The plunger of a normally closed nitrogen valve may not rub on its tube, where it has 0.3 mm of room all round, so this part must carry it and let it rise 0.2 mm. Its rim lies in a 15 mm recess on a ledge with a 13 mm opening, pressed down by a wave washer with 20 N, and its middle is clamped on a 3 mm shank between faces of 5 mm diameter. The magnet's pull grows by up to 21 N/mm as the plunger rises, which must not make it snap open; of the 3.8 N available at the start, the closing spring and gas pressure take 1.7 N, and the first 0.04 mm of travel only relieves the rubber tip. It works in dry gas or vacuum at 15 to 45 °C after ultrasonic washing, and 3,000 are needed a year.

A flat spring guides by bending, so nothing slides and sheds particles. Its stiffness has to lie above the magnet's 21 N/mm, or the plunger would jump to its stop. It should not lie far above, because the coil must also bend it.

I use three spiral arms, together about 23 N/mm, an estimate to be tested. Over the 0.04 mm that frees the rubber this takes 0.04 x 23 = 0.9 N of the 2.1 N left. The strip is 0.5 mm thick. Stiffness goes with the cube of thickness, so 0.4 mm would give only 12 N/mm and the plunger would snap.

The arms are 0.8 mm wide, parted by 0.5 mm slots. All slots lie between the 5 mm hub faces and the 13 mm opening, so the clamping hardly touches the arms. The disc is 14.9 mm across with a 3.1 mm hole, a close fit at both places that centres the plunger.

Hard-rolled 301 strip is springy and stainless. Laser cutting makes the whole outline in one step, and electropolishing cleans the edges.

CAD program (CadQuery, mm):

```python
"""Guide spring. Three spiral arms, 23 N/mm together. The magnet's pull grows by 7 to 21 N/mm, so the plunger never snaps up."""

from math import cos, radians, sin, sqrt
import cadquery as cq

GUIDE_D, GUIDE_T, GUIDE_HOLE = 14.9, 0.5, 3.1
ARM_PITCH, ARM_SLOT, ARM_R, ARM_SWEEPS = 1.3, 0.5, 3.7, (120, 120, 50)


def polar(center, r, angle):
    return center[0] + r * cos(radians(angle)), center[1] + r * sin(radians(angle))


center, heading = (-ARM_PITCH / 2, ARM_PITCH / sqrt(12)), 0
slot = cq.Workplane("XY").moveTo(*polar(center, ARM_R, heading))
for n, angle in enumerate(ARM_SWEEPS):
    r = ARM_R + n * ARM_PITCH
    slot = slot.threePointArc(
        polar(center, r, heading + angle / 2), polar(center, r, heading + angle)
    )
    heading += angle
    center = polar(center, -ARM_PITCH, heading)
slot = slot.offset2D(ARM_SLOT / 2).extrude(GUIDE_T)

spring = cq.Workplane("XY").circle(GUIDE_D / 2).circle(GUIDE_HOLE / 2).extrude(GUIDE_T)
for turn in (0, 120, 240):
    spring = spring.cut(slot.rotate((0, 0, 0), (0, 0, 1), turn))

result = spring
```
